Four of these hold the front plate of a drive frame parallel to the middle plate, with 40 mm between the plates' facing sides. Both plates are 2.5 mm steel with 5.3 mm holes.

Behind the middle plate, in line, stands another pillar with an M5 thread 10 mm deep. The two must clamp the middle plate between them. On the front plate an M5 × 10 screw comes in from the front.

The frame is built up from the back, so each part must stand on its own before the next plate goes on, and be tightened with a spanner.

Load: with the covers off, a person leaning on the handle puts up to 110 N sideways on each one, at the front plate. With covers on, their sheet box shares the load. Dry indoor air. 12,000 a year.

The part is a 40 mm length of 8 mm hexagon bar, which gives the spanner its flats without milling. Free-cutting steel suits 12,000 turned and threaded pieces a year; zinc protects them.

At the back is an M5 stud, 9 mm long. It passes the 2.5 mm plate and leaves 6.5 mm in the pillar behind. A 2 mm relief at the shoulder lets the hexagon seat flat. The front has an M5 thread 10 mm deep, for the 7.5 mm of screw that comes through.

The shoulder must not lift under side load. Held at both ends, the pillar sees 110 N × 20 mm = 2.2 N m there. The ring of contact, 8 mm outside and 5.3 inside, stays closed if the stud is tightened to about 1.5 kN. That is 140 MPa in the 3.7 mm relief.

The part in CadQuery (millimetres):

```python
"""Front pillar."""

from math import cos, radians

import cadquery as cq

LEAD, EDGE = 0.5, 0.3  # chamfer on a shaft's end, on a shoulder or a bore's mouth
THREADS = {2: 0.4, 3: 0.5, 4: 0.7, 5: 0.8, 6: 1, 8: 1.25}  # ISO coarse pitches
RELIEF = 2  # width of a thread's relief
DECK_PITCH = 102
REAR = 48
FRONT = REAR + DECK_PITCH  # depth of the middle plate's front side, from the product's mounting face

FRONT_PLATE = 190
PILLAR_HEX = 8
PILLAR_THREAD = 5
PILLAR_TAPPED = 10
PILLAR_DRILLED = 13.5
STUD = 9


def relief_diameter(size):
    return round(size - 1.6 * THREADS[size], 1)  # DIN 76


def hexagon(across, length):
    """A hexagon with chamfered corners; the first feature of its piece."""
    corner, edge = across / 2 / cos(radians(30)), 0.06 * across
    envelope = (
        cq.Workplane("XZ")
        .polyline([
            (0, 0),
            (across / 2 - 0.05, 0),
            (corner + 0.05, edge),
            (corner + 0.05, length - edge),
            (across / 2 - 0.05, length),
            (0, length),
        ])
        .close()
        .revolve(360, (0, 0, 0), (0, 1, 0))
    )
    return cq.Workplane("XY").polygon(6, 2 * corner).extrude(length).intersect(envelope)


length = FRONT_PLATE - FRONT

# Tapped hole with a chamfered mouth
body = (
    hexagon(PILLAR_HEX, length)
    .faces(">Z").workplane().hole(PILLAR_THREAD, PILLAR_TAPPED)
    .faces(">Z").workplane().hole(PILLAR_THREAD - THREADS[PILLAR_THREAD], PILLAR_DRILLED)
    .faces(">Z").edges(cq.selectors.RadiusNthSelector(0)).chamfer(EDGE)
)

# Stud with its thread relief
radius, relief = PILLAR_THREAD / 2, relief_diameter(PILLAR_THREAD) / 2
stud = (
    cq.Workplane("XZ")
    .polyline([
        (0, 0),
        (relief, 0),
        (relief, -RELIEF),
        (radius, -RELIEF),
        (radius, LEAD - STUD),
        (radius - LEAD, -STUD),
        (0, -STUD),
    ])
    .close()
    .revolve(360, (0, 0, 0), (0, 1, 0))
)

result = body.union(stud)
```
